Sheet clamps travel along a channel beam across a punch press, in oil mist and metal dust, and this part is the beam's lower flange: it carries one guide rail and stands on the moving carriage. From the beam's middle, the rail's seat and the underside, the web stands 145 mm behind the seat and end plates 2447 mm to each side; the rail, 28 x 3680 mm with M8 screws every 80 mm, is centred 20 mm up and 50 mm away from the motor's end, screw housings begin 36 mm up, and two pads, 690 mm long, 20 mm thick, lie below at 880 mm to each side. An emergency stop throws the 0.8 t beam forward or back with 23 kN (29 m/s²), 100 mm above the pads, and a stop block on top, 1472 mm from the middle, takes 17 kN lengthwise; 40 a year.

The rail must be straight over 3.7 m, and the beam mustn't shift on its carriage. The flange is flame-cut from S355 and welded to the web; underside, rail seat and edge are milled after stress relief, because welding would bend them.

It is 35 mm thick because its front edge carries the 28 mm rail and, below it, a lip 6 mm high. The lip stands 4 mm proud, and the rail is pushed against it to line it up.

Eight M12 screws come up through the pads, in rows 80 mm apart, and two 10 mm dowels fix the position. An emergency stop loads each screw of one row with about 23 kN x 100 / 80 / 4 = 7 kN. The screws' holes are blind and end 4 mm under the top. The rail's M8 holes are 25 mm deep, which leaves over 5 mm to the nearest M12 hole.

The part in FreeCAD (millimetres):

```python
"""Lower beam flange, in the machine's coordinates.

x runs from the rail toward the web, with the rail's seat at 1455; y runs from the beam's middle toward the motor's end; z is up, with the underside at 1007.
"""

import math
import FreeCAD as App
import Part
from FreeCAD import Vector

DOWN = Vector(0, 0, -1)
LEFT = Vector(-1, 0, 0)
SIDES = (-1, 1)
SMALL_DOWEL = (10, 40)
RAIL_30_W, RAIL_30_H, RAIL_30_PITCH = 28, 26, 80
WING_Y = (535, 1225)
BEAM_X, BEAM_Y, BEAM_Z, BEAM_WEB_T, BEAM_GAP, BEAM_PAD_T, RAIL_EDGE = (1455, 1620), 2447, (1007, 1204), 20, (1042, 1174), 20, 4
BEAM_DOWEL_X = 1530
X_RAIL_Z, X_RAIL_Y, X_RAIL_HOLES = (BEAM_GAP[0] - 15, BEAM_GAP[1] + 15), -50, 46
PITCH = {4: 0.7, 5: 0.8, 6: 1, 8: 1.25, 10: 1.5, 12: 1.75, 16: 2, 20: 2.5, 24: 3, 30: 3.5}


def row(count, pitch, middle=0):
    return [middle + pitch * (k - (count - 1) / 2) for k in range(count)]


WINGS = [s * sum(WING_Y) / 2 for s in SIDES]
BEAM_DOWELS = [Vector(BEAM_DOWEL_X, w, BEAM_Z[0] - BEAM_PAD_T) for w in WINGS]
X_RAIL_BOLTS = [Vector(BEAM_X[0] - (RAIL_30_H - 12), v, X_RAIL_Z[0]) for v in row(X_RAIL_HOLES, RAIL_30_PITCH, X_RAIL_Y)]
BEAM_BOLTS = [
    Vector(u, v, BEAM_Z[0] - BEAM_PAD_T)
    for w in WINGS
    for u in row(2, 80, BEAM_DOWEL_X)
    for v in row(2, 480, w)
]


def block(x, y, z):
    return Part.makeBox(x[1] - x[0], y[1] - y[0], z[1] - z[0], Vector(x[0], y[0], z[0]))


def tap(d, length, way, points):
    """Tapped holes, three pitches deeper than their screws reach."""
    depth = length + math.ceil(3.1 * PITCH[d])
    return [Part.makeCylinder(d / 2, depth, p, way * -1) for p in points]


BEAM_INSIDE = (BEAM_X[0], BEAM_X[1] - BEAM_WEB_T)

y = (-BEAM_Y, BEAM_Y)
flange = block(BEAM_INSIDE, y, (BEAM_Z[0], BEAM_GAP[0]))
edge = block((BEAM_X[0] - RAIL_EDGE, BEAM_X[0]), y, (BEAM_Z[0], X_RAIL_Z[0] - RAIL_30_W / 2))
body = flange.fuse(edge).removeSplitter()

holes = [Part.makeCylinder(SMALL_DOWEL[0] / 2, SMALL_DOWEL[1] + 20, p) for p in BEAM_DOWELS]
holes += tap(8, 35, LEFT, X_RAIL_BOLTS)
holes += tap(12, 45, DOWN, BEAM_BOLTS)

result = body.cut(holes)
Part.show(result)
```
